This front half of a micrometer's display housing meets the rear half at z = 0, the spindle's plane, between x = 58 and 126 mm and y = -25 and 16 mm; x runs along the spindle from the fixed measuring face. A 7 mm steel frame with a 17.2 mm round boss enters on the left, and a 16.7 mm sleeve leaves on the right. It holds a board at z = 8.5 to 9.3 (screws at x = 96.5 and 108.2, y = -8.3) and, centred on x = 102.3, a 38 x 17 x 1.5 mm display at y = 2.2, a 38 x 16 x 1 mm pane at y = 3.2, a 40.7 x 27 x 0.4 mm faceplate at y = -0.3, and three 6.2 x 4.2 mm keys, 11.7 mm apart at y = -9.8, pressed with 2.6 N. Four 1.7 mm screws come from behind at (80.3, 12), (121.3, -14), (121.7, 12.6) and (83, -18.6); 30,000 a year.

So many seats in one wall call for injection moulding, in ABS with 1.6 mm walls and 1.5° of draft. Everything is stacked along the draw, so the mould needs no slides for it.

From the front at z = 13.5, a 0.5 mm recess takes the faceplate and leaves it 0.1 mm below the surface. A second recess, 1 mm deeper, takes the pane. Under that a 0.95 mm ledge separates pane and display, and the display sits in its own pocket, 0.1 mm clear on three sides and open toward the keys. The key holes leave 0.2 mm round the keys.

Posts with 1.25 mm pilot holes take the housing's four screws and the board's two. A 1.1 mm rib reaches down to the frame and supports the shell when a key is pressed. The openings clear the boss by 0.4 mm and the sleeve by at least 0.2 mm. At the joint, half the wall is cut back 1 mm high, so that the rear half can lap it against dust.

The part in FreeCAD (millimetres):

```python
"""Front shell."""

import math
import FreeCAD as App
import Part
from FreeCAD import Vector

FRAME_Z = 3.5
FRAME_DRAFT = 5
BOSS_X, BOSS_R = 58.2, 8.6
# the part of the frame that passes the housing
FRAME_OUTLINE = [(BOSS_X, 0, 0), (BOSS_X, -50.5, 0), (81.5, -50.5, 0), (77, -22.5, 1), (88, -22.5, 0), (88, 0, 0)]
PEG, PEG_D = (94.5, -15.6), 3  # the rear half's peg, which enters the frame; the rib stands beside it
SLEEVE_D = (16.7, 17.4)
GRIP_D = (24, 22, 19.8)
BOARD_T = 0.8
FRONT_Z = 13.5
WALL = 1.6
DRAFT = 1.5
EDGE = 0.8
CLEAR = 0.4
LEFT, RIGHT, FAR, NEAR = 76.6, 124.9, 15.7, -24.8
HOUSING_OUTLINE = [(LEFT, FAR, 4), (LEFT, NEAR, 0), (90.5, NEAR, 4), (104, -20, 60), (RIGHT, -17.2, 1.4), (RIGHT, FAR, 1.4)]
SLOPE_Y, SLOPE = -15.4, 39
SKIRT_Z, SKIRT_BLEND = 5.2, 2.5
SKIRT_OUTLINE = [(BOSS_X, NEAR, 0), (LEFT + 2, NEAR, 0), (LEFT + 2, -8.6, 0), (74, -8.6, 0), (68, -15, 12), (BOSS_X, -16.8, 0)]
COLLAR_END, COLLAR_GAP, LIP_H, RIB = 125.7, 0.25, 1, 1.1
SHELL_SCREWS = [(80.3, 12), (121.3, -14), (121.7, 12.6), (83, -18.6)]
PILOT_D = 1.25
POST_R = 2.2
PANEL_AT, PANEL, PANEL_T = (102.3, -0.3), (40.7, 27), 0.4
PANEL_Z = FRONT_Z - 0.1 - PANEL_T
VIEW_AT, VIEW, PANE, PANE_T = (PANEL_AT[0], 3.2), (35.2, 13.4), (38, 16), 1
PANE_Z = PANEL_Z - PANE_T
LCD_TOP = PANE_Z - 0.95  # the pane lies on a ledge, and the display under it
KEYS = [(PANEL_AT[0] + k * 11.7, -9.8) for k in (-1, 0, 1)]
KEY = (6.2, 4.2)
CEILING = FRONT_Z - WALL
LCD_AT = (PANEL_AT[0], 2.2)
LCD = (38, 17)
BOARD_Z, BOARD_BOX = 8.5, (83, -14.2, 121.6, 13.6)
BOARD_TOP = BOARD_Z + BOARD_T
BOARD_SCREWS = [((a[0] + b[0]) / 2, -8.3) for a, b in zip(KEYS, KEYS[1:])]  # close to the rubber contact strip between display and board, which they squeeze


def drafted(corners, height, draft, grow=0, z=0):
    """A solid on an outline from counterclockwise corners (x, y, radius), which narrows over its height."""
    levels = [(grow, z), (grow - abs(height) * math.tan(math.radians(draft)), z + height)]
    faces, ends = [], []
    for i, (x, y, r) in enumerate(corners):
        before, after = corners[i - 1], corners[(i + 1) % len(corners)]
        u = Vector(x - before[0], y - before[1], 0).normalize()
        v = Vector(after[0] - x, after[1] - y, 0).normalize()
        n1, n2 = Vector(u.y, -u.x, 0), Vector(v.y, -v.x, 0)  # outward normals of the two sides
        miter = (n1 + n2) * (1 / (1 + n1.dot(n2)))
        turn = 1 if u.cross(v).z > 0 else -1
        corner = Vector(x, y, 0)
        if r and r + turn * grow > 0:
            centre = corner - miter * (turn * r)
            first, middle, last = [
                [centre + n * (turn * r + g) + Vector(0, 0, h) for g, h in levels]
                for n in (n1, (n1 + n2).normalize(), n2)
            ]
            arcs = [Part.Arc(*points).toShape() for points in zip(first, middle, last)]
            side = Part.makeLine(first[0], first[1])
            faces.append(side.revolve(centre, Vector(0, 0, turn), math.degrees(n1.getAngle(n2))))
        else:
            first = last = [corner + miter * g + Vector(0, 0, h) for g, h in levels]
            arcs = None
        ends.append((first, last, arcs))

    rims = [], []
    for i, (first, _, arcs) in enumerate(ends):
        start = ends[i - 1][1]
        faces.append(Part.Face(Part.makePolygon([start[0], first[0], first[1], start[1], start[0]])))
        for k, rim in enumerate(rims):
            rim.append(Part.makeLine(start[k], first[k]))
            if arcs:
                rim.append(arcs[k])
    faces += [Part.Face(Part.Wire(rim)) for rim in rims]
    return Part.makeSolid(Part.makeShell(faces))


def flared(at, size, z, height, draft, r=0):
    """A rectangular block that has the given size at z, and widens over its height."""
    x, y = size[0] / 2, size[1] / 2
    corners = [(at[0] + i * x, at[1] + j * y, r) for i, j in ((-1, -1), (1, -1), (1, 1), (-1, 1))]
    return drafted(corners, height, -draft, z=z)


def rounded_block(at, size, r, z, height):
    block = Part.makeBox(size[0], size[1], height, Vector(at[0] - size[0] / 2, at[1] - size[1] / 2, z))
    return block.makeFillet(r, [e for e in block.Edges if abs(e.Curve.Direction.z) > 0.5])


def slot(at, size, z, height):
    x, y = at
    r = size[1] / 2
    reach = size[0] / 2 - r
    a, b = Vector(x - reach, y - r, z), Vector(x + reach, y - r, z)
    c, d = Vector(x + reach, y + r, z), Vector(x - reach, y + r, z)
    outline = Part.Wire([
        Part.makeLine(a, b),
        Part.Arc(b, Vector(x + reach + r, y, z), c).toShape(),
        Part.makeLine(c, d),
        Part.Arc(d, Vector(x - reach - r, y, z), a).toShape(),
    ])
    return Part.Face(outline).extrude(Vector(0, 0, height))


def rod(r, x0, x1):
    """A cylinder on the spindle's axis."""
    cylinder = Part.makeCylinder(r, x1 - x0)
    cylinder.Placement = App.Placement(Vector(x0, 0, 0), App.Rotation(Vector(1, 1, 1), 120))
    return cylinder


def frame_room(z):
    """The flat of the frame with clearance round it, from the middle up to z."""
    return drafted(FRAME_OUTLINE, z, FRAME_DRAFT, CLEAR)


def above_slope(inset=0):
    """The space outside the facet below the keys."""
    space = Part.makeBox(400, 400, 50, Vector(-200, -200, -inset))
    facet = App.Placement(Vector(0, SLOPE_Y, FRONT_Z), App.Rotation(Vector(1, 0, 0), SLOPE))
    space.Placement = facet.multiply(space.Placement)
    return space


def shell_body():
    """The outside of the front half of the housing, standing on the parting, with its skirt and collar."""
    blend = Part.makeBox(30, 30, 10, Vector(LEFT + 0.3 - 30, -30, SKIRT_Z))
    blend = blend.makeFillet(SKIRT_BLEND, [e for e in blend.Edges if abs(e.Curve.Direction.y) > 0.5])
    skirt = drafted(SKIRT_OUTLINE, SKIRT_Z + SKIRT_BLEND, DRAFT).cut(blend).cut(above_slope())
    collar = rod(GRIP_D[0] / 2, RIGHT - 1, COLLAR_END).common(
        drafted([(RIGHT - 2, -15, 0), (COLLAR_END, -15, 0), (COLLAR_END, 15, 0), (RIGHT - 2, 15, 0)], 15, DRAFT)
    )
    housing = drafted(HOUSING_OUTLINE, FRONT_Z, DRAFT).cut(above_slope())
    housing = housing.makeFillet(EDGE, [e for e in housing.Edges if min(v.Z for v in e.Vertexes) > 1])
    return housing.fuse(skirt).fuse(collar).removeSplitter()


def shell_room():
    return drafted(HOUSING_OUTLINE, FRONT_Z - WALL, DRAFT, -WALL).cut(above_slope(WALL))


def openings():
    """Where the frame, its boss and the sleeve pass the walls."""
    near_wall = Part.makeBox(LEFT + 2.5, 60, 10, Vector(0, -40, 0))
    return [
        frame_room(FRAME_Z + 0.1).common(near_wall),
        rod(BOSS_R + CLEAR, BOSS_X, LEFT + 2.5),
        rod(SLEEVE_D[0] / 2 + COLLAR_GAP, RIGHT - 3, COLLAR_END + 1),
    ]


def pillar(at, z0, z1, r, draft=0.6):
    """A boss or core pin that has the radius r at its free end z0, and widens toward z1."""
    height = abs(z1 - z0)
    return Part.makeCone(
        r, r + height * math.tan(math.radians(draft)), height, Vector(at[0], at[1], z0), Vector(0, 0, z1 - z0)
    )


def pane_seat():
    return flared(VIEW_AT, (PANE[0] + 0.3, PANE[1] + 0.3), PANE_Z, FRONT_Z - PANE_Z, 1, 0.6)


room, feet = shell_room(), (0, 0, 0, FRAME_Z)

# nest for the display, open toward the keys
nest = (50, LCD[1] + 0.95)
nest_at = (LCD_AT[0] - LCD[0] / 2 - 1.15 + nest[0] / 2, LCD_AT[1] - LCD[1] / 2 + 0.2 + nest[1] / 2)
inside = flared(nest_at, nest, BOARD_TOP + 0.2, CEILING - BOARD_TOP, 1)
for at, z in zip(SHELL_SCREWS, feet):
    inside = inside.fuse(pillar(at, z, FRONT_Z, POST_R))
for at in BOARD_SCREWS:
    inside = inside.fuse(pillar(at, BOARD_TOP, FRONT_Z, 1.8))
inside = inside.cut(flared(LCD_AT, (LCD[0] + 0.2, LCD[1] + 0.2), LCD_TOP, -LCD_TOP, 0.5))
# bears on the frame when a key is pressed
rib = flared((PEG[0] - PEG_D, BOARD_BOX[1] - 0.8 - 5), (RIB, 10), FRAME_Z, FRONT_Z - FRAME_Z, 0.5)
inside = inside.fuse(rib).common(room)

shell = shell_body().cut(room.cut(inside))
shell = shell.cut(drafted(HOUSING_OUTLINE, LIP_H, DRAFT, -WALL / 2))
for opening in openings():
    shell = shell.cut(opening)
shell = (
    shell.cut(rounded_block(PANEL_AT, (PANEL[0] + 0.3, PANEL[1] + 0.3), 1.6, PANEL_Z, 1))
    .cut(pane_seat())
    .cut(rounded_block(VIEW_AT, (VIEW[0] + 0.4, VIEW[1] + 0.4), 0.6, LCD_TOP, FRONT_Z - LCD_TOP))
)
for at in KEYS:
    shell = shell.cut(slot(at, (KEY[0] + 0.4, KEY[1] + 0.4), LCD_TOP, FRONT_Z - LCD_TOP))
for at, z in zip(SHELL_SCREWS, feet):
    shell = shell.cut(pillar(at, 8, z, PILOT_D / 2))
for at in BOARD_SCREWS:
    shell = shell.cut(pillar(at, PANEL_Z, BOARD_TOP, PILOT_D / 2))

result = shell.removeSplitter()
Part.show(result)
```
